A flail rotor is a 114.3 mm steel tube with a 4 mm wall, and at each end this piece joins it to a 45 mm stub shaft that runs in a bearing 57 mm further out. If a flail is lost at 2,795 rpm the bearing pushes on the stub with 5 kN, and the driven end also carries 62 N m from a 170 mm belt pulley, 54 mm beyond the bearing. Stock tubes vary in bore; stub and disc are joined first and then go into the tube together, 400 times a year.

The hard load is bending: 5 kN × 57 mm = 285 N m has to pass from stub to tube. At the driven end the belt pulls with about twice 62 N m / 0.085 m, or 1.5 kN, and adds up to 1.5 kN × 54 mm = 81 N m, which makes 366 N m. A thin plate would carry that on one weld line.

I turn a 20 mm thick disc from S355 bar and weld the stub on both faces, which is possible because it is done before the tube goes on. The two welds then work as a pair 20 mm apart, at 366 / 0.020 = 18.3 kN each. They also share the bearing's 5 kN, which brings the outer weld to 20.8 kN. At 10 mm thickness the force would nearly double.

The bore is 45.05 mm, a close slide over the stub. The outside is nominally 106.2 mm in a 106.3 mm tube, and is turned to suit each tube, so the stub starts nearly true before the rotor is straightened. Both rims have 0.3 mm chamfers.

The part in CadQuery (millimetres):

```python
"""End disc."""

import cadquery as cq

TUBE_D = 114.3
TUBE_WALL = 4
END_DISC_T = 20
STUB_D = 45

result = (
    cq.Workplane("XY")
    .circle((TUBE_D - 2 * TUBE_WALL - 0.1) / 2)  # turned to suit each tube's bore
    .circle((STUB_D + 0.05) / 2)
    .extrude(END_DISC_T)
    .faces("<Z or >Z")
    .edges()
    .chamfer(0.3)
)
```
